- The mounting face for grippers at the end of a take-out robot's arm. Users change grippers often.
- Datum: plate centre, back face.
- Gripper side: four M5 screws on a 32 mm square. Nothing may stand above the face.
- Back: a turning foot, 32 mm along x and 20.3 mm along y, tapped M5 at x = ±9, y = 0.
- At the end of its turn the back lands on two pads, 7.5 mm across, at x = −25, y = ±17, with up to 230 N each.
- Load: 3 kg, centre of mass 100 mm off the face, rising at 8 m/s²: about 5.3 N·m.
- It works close to hot moulds and white parts; marks and loose chips aren't welcome.
- 400 a year.

The pads set the plate's size. Their outer edges lie at x = −28.75 and y = ±20.75, so 58 × 46 mm just covers them lengthwise and leaves 2 mm at the sides. The gripper's threaded holes stay over 2 mm clear of the pads, so a screw that comes through doesn't touch them.

The thickness is 7.94 mm. That holds an M5 thread insert of 1.5 diameters and leaves room to countersink the two screws into the foot, so the face stays flat.

Bare aluminium threads would be long enough for the load, but with frequent gripper changes they wear, shed chips and in the end strip. So the four gripper holes take stainless wire thread inserts, M5 × 7.5 mm. Their own thread in the plate is 6.04 mm across. They are 0.44 mm shorter than the plate is thick, and are set about 0.2 mm below the face, so that they stand out on neither side. They go in after anodising, and their tangs are taken out.

It is laser cut from 6061-T6, then drilled, countersunk and tapped. Black anodising gives a hard surface that doesn't smear on parts. The plate is the same at both ends, so it can't be fitted the wrong way round. It weighs under 60 g.

The part in build123d (millimetres):

```python
"""Tool plate."""

from typing import NamedTuple
from build123d import *

X, Y, Z = Vector(1, 0, 0), Vector(0, 1, 0), Vector(0, 0, 1)
SIDES = (-1, 1)
CUT = Mode.SUBTRACT
BAR = 9.53
PLATE = 12.7
CLEAR = {3: 3.4, 4: 4.5, 5: 5.5, 6: 6.6, 8: 9, 10: 11}
COUNTERBORE = {3: 6.5, 4: 7.8, 5: 9.5, 6: 11, 8: 14, 10: 18}
HEAD = {"ISO4762": {3: 5.5, 4: 7, 5: 8.5, 6: 10, 8: 13, 10: 16}, "ISO7380": {3: 5.7, 4: 7.6, 5: 9.5, 6: 10.5}, "ISO10642": {4: 9, 5: 11.2}}


class Screws(NamedTuple):
    """A set of like screws. A seat lies under the head, with z out of the work; grip is from there to where the thread begins."""
    standard: str
    d: int
    length: int
    grip: float
    seats: list

    def on(self, *places):
        return self._replace(seats=[place * seat for place in places for seat in self.seats])


def screws(standard, d, length, grip, way, points):
    return Screws(standard, d, length, grip, [Plane(Vector(p), z_dir=way).location for p in points])


def sunk(*sizes):
    return screws("ISO10642", *sizes)


def frame(origin, z, x):
    return Plane(origin, x_dir=x, z_dir=z).location


def grid(a, b, z=0):
    """The corners of a rectangle a by b."""
    return [(i * a / 2, j * b / 2, z) for i in SIDES for j in SIDES]


def row(count, pitch):
    return [(k - (count - 1) / 2) * pitch for k in range(count)]


class Guide(NamedTuple):
    rail_w: float
    rail_h: float
    height: float
    block_w: float
    block_l: float
    holes: tuple
    d: int
    rail_grip: float
    rail_screw: int


EG15 = Guide(15, 12.5, 24, 34, 57, (26, 26), 4, 7.2, 14)
CROSS_FACE = 78.7
ARM_X = -930
SLIDE_BACK = CROSS_FACE - EG15.height
SLIDE_FRONT = SLIDE_BACK - PLATE
FIRST = 40
FIRST_BACK = SLIDE_FRONT - EG15.height
FIRST_FRONT = FIRST_BACK - FIRST
SECOND_D = 36
SECOND_Z = (325, 1187)
SECOND_BACK = FIRST_FRONT - EG15.height
SECOND_Y = SECOND_BACK - SECOND_D / 2
FLANGE_T = BAR
ARM_FOOT_AT = Pos(ARM_X, SECOND_Y, SECOND_Z[0] - FLANGE_T)
FLANGE_AT = ARM_FOOT_AT * Pos(0, 0, -FLANGE_T)
CYLINDER_STROKE = 45
ROD_OUT = 7
CYLINDER_L = CYLINDER_STROKE + 34.5
CYLINDER_AT = FLANGE_AT * Pos(0, 0, -CYLINDER_L)
PIVOT_OFFSET = 20
CRANK, FLIP, FLIPPED = 30, 90, 60
CRANK_UP, CRANK_PIN = (Vector(CRANK, 0).rotate(Axis.Z, FLIP / 2 - turn) for turn in (0, FLIPPED))
YOKE_TOP = 16
ROD_NUT_T = 5.2
PIVOT_DROP = ROD_OUT + ROD_NUT_T + YOKE_TOP + CRANK_UP.Y
WRIST = CYLINDER_AT * frame((-PIVOT_OFFSET, 0, -PIVOT_DROP), -Y, X)
FLAP_AT = WRIST * Rot(0, 0, -FLIPPED)
FLAP_REACH = 14
TOOL_L, TOOL_W, TOOL_T, TOOL_HOLES = 58, 46, 7.94, (32, 32)  # four M5 for the gripper frame, clear of the stops
INSERT_THREAD = 6.04  # outside diameter of the tapped thread that takes an M5 wire insert, 7.5 long
TOOL_AT = FLAP_AT * frame((0, -FLAP_REACH, 0), -Y, X)
TOOL_SCREWS = sunk(5, 16, TOOL_T, Z, [(x, 0, TOOL_T) for x in row(2, 18)]).on(TOOL_AT)


def rounds(d, zs, places=((0, 0),), mode=Mode.ADD):
    with Locations(*places), Locations((0, 0, sum(zs) / 2)):
        Cylinder(d / 2, abs(zs[1] - zs[0]), mode=mode)


def seen(fasteners, at):
    return [at.inverse() * seat for seat in fasteners.seats]


def clearance_holes(fasteners, at=Location(), counterbore=0):
    """Holes for a set of screws in the piece that stands at `at`."""
    d, seats = fasteners.d, seen(fasteners, at)
    rounds(CLEAR[d], (-fasteners.grip, 1), seats, CUT)
    if counterbore:
        rounds(COUNTERBORE[d], (0, counterbore), seats, CUT)
    if fasteners.standard == "ISO10642":
        r = HEAD["ISO10642"][d] / 2
        with Locations(*seats):
            Cone(1, r, r - 1, align=(Align.CENTER, Align.CENTER, Align.MAX), mode=CUT)


with BuildPart() as plate:
    with BuildSketch():
        RectangleRounded(TOOL_L, TOOL_W, 3)
    extrude(amount=TOOL_T)
    rounds(INSERT_THREAD, (0, TOOL_T), grid(*TOOL_HOLES), CUT)
    clearance_holes(TOOL_SCREWS, TOOL_AT)

result = plate.part
```
